Two of these join a fork to its lever in a pair of exhaust pliers, so 40,000 a year. The stack is a 4 mm hardened tab on a 3 mm hardened lever, both with 5.6 mm holes. The two rivets stand 13 mm apart, and the front one carries up to 3700 N across the joint.

The rear one has a second job. Where it comes out behind the 3 mm lever, a second lever, also 3 mm thick, swings past with a 0.1 mm gap. A notch in that lever, with a seat of 4 mm radius, comes to rest on the rivet's end and pushes sideways with up to 2300 N. That end must not stand out beyond the second lever's back. Use one design for both places. The tool lives in damp and dirt.

The end that acts as the stop is the one formed at assembly. It is 8 mm across, to fit the 4 mm seat, and 2.5 mm high. That covers most of the passing lever's thickness without standing out behind it.

The shank is 5.5 mm in the 5.6 mm holes. At 3700 N it sees 3700 / 23.8 = 156 MPa in shear, and the headed steel should bear about 200. The stop's 2300 N gives 97 MPa.

The steel is C10C, soft enough to head cold from wire and then to form at assembly. The factory head is flat, 8 mm across and 1.5 mm high, and lies on the tab. Blackening suits the parts around it.

The part in CadQuery (millimetres):

```python
"""Fork rivet."""

import cadquery as cq

PLATE = 3
FORK_T = 4  # 2.5 would yield at the tab under a full squeeze
FORK_HEAD_D, FORK_HEAD_H = 8, 1.5
FORK_RIVET_D, FORK_SET_D, FORK_SET_H = 5.5, 8, 2.5

TAB_FACE = PLATE / 2 + FORK_T

head = (
    cq.Workplane("XY", origin=(0, 0, TAB_FACE))
    .circle(FORK_HEAD_D / 2)
    .extrude(FORK_HEAD_H)
    .faces(">Z").edges().fillet(0.3)
    .faces("<Z").edges().fillet(0.2)
)

set_tail = (
    cq.Workplane("XY", origin=(0, 0, -PLATE / 2))
    .circle(FORK_SET_D / 2)
    .extrude(-FORK_SET_H)
    .faces(">Z").edges().fillet(0.2)
    .faces("<Z").edges().fillet(0.5)
)

result = (
    cq.Workplane("XY", origin=(0, 0, -PLATE / 2))
    .circle(FORK_RIVET_D / 2)
    .extrude(PLATE / 2 + TAB_FACE)
    .union(head)
    .union(set_tail)
)
```
